On its way to the wire feeder, the welding wire's liner needs a steady support on top of the robot's elbow. It must be held 61 mm above a flat aluminium shelf and run lengthwise, parallel to the shelf's long edges. The liner is up to 7.5 mm in outside diameter and is threaded through from one end.

The shelf is 12 mm thick and 82 mm wide. It has a 9 mm hole for this part, 40 mm from the nearer long edge, open from below. Nothing may overhang the shelf. As the arm moves, the liner tugs with up to 50 N in any direction. Expect spatter and dust. We build 300 robots a year, with one of these on each.

A post with a cross hole is enough. It is turned from 6061-T6 bar, 69 mm high, with an 8 mm eye drilled across it at 61 mm.

The foot is 68 mm across, which leaves 6 mm to the shelf's nearer edge. This wide foot lets one M8 screw from below hold the post upright: 50 N at 61 mm tips it with only 3 N m. The thread is 15.5 mm deep and ends in the thick part of the stem.

Above the foot the stem tapers to 16 mm. At the start of this neck, 31 mm below the eye, 50 N gives 1.55 N m and about 4 MPa. The head is 22 mm across, so 7 mm of metal stands on each side of the eye. A plain drilled eye has two sharp mouths, on which the liner chafes as it tugs. So both are rounded to a 1.5 mm radius and smoothed. A collar, also 22 mm across, lies lower on the stem.

CAD program (CadQuery, mm):

```python
"""Liner post."""

import math
import cadquery as cq

DRILL_POINT = math.tan(math.radians(20))  # 140 degree drills

SHELF_T = 12
POST = [(0, 0), (34, 0), (34, 4), (26, 13), (10, 19), (8, 30), (11, 33), (11, 42), (8, 45), (8, 50), (11, 53), (11, 68), (10, 69), (0, 69)]  # radius, height
POST_EYE, POST_EYE_Z, POST_EYE_ROUND = 8, 61, 1.5

# the M8 x 25 screw that holds the post to the shelf
M, LENGTH, PITCH, TAP_DRILL = 8, 25, 1.25, 6.8
tap_depth = LENGTH - SHELF_T + 2 * PITCH
drill_depth = tap_depth + 2 * PITCH


def revolved(profile):
    # drawn on YZ so that its seam lies clear of the eye
    return cq.Workplane("YZ").polyline(profile).close().revolve(360, (0, 0, 0), (0, 1, 0))


r, core = M / 2, TAP_DRILL / 2
tapped_hole = revolved([
    (0, 0), (r, 0), (r, tap_depth), (core, tap_depth),
    (core, drill_depth), (0, drill_depth + DRILL_POINT * core),
])

eye = (
    cq.Workplane("YZ", origin=(-20, 0, POST_EYE_Z))
    .circle(POST_EYE / 2)
    .extrude(40)
)

post = (
    revolved(POST)
    .cut(tapped_hole)
    .cut(eye)
    .edges("%BSPLINE")
    .fillet(POST_EYE_ROUND)  # the eye's two mouths, smoothed for the liner
)

result = post
```
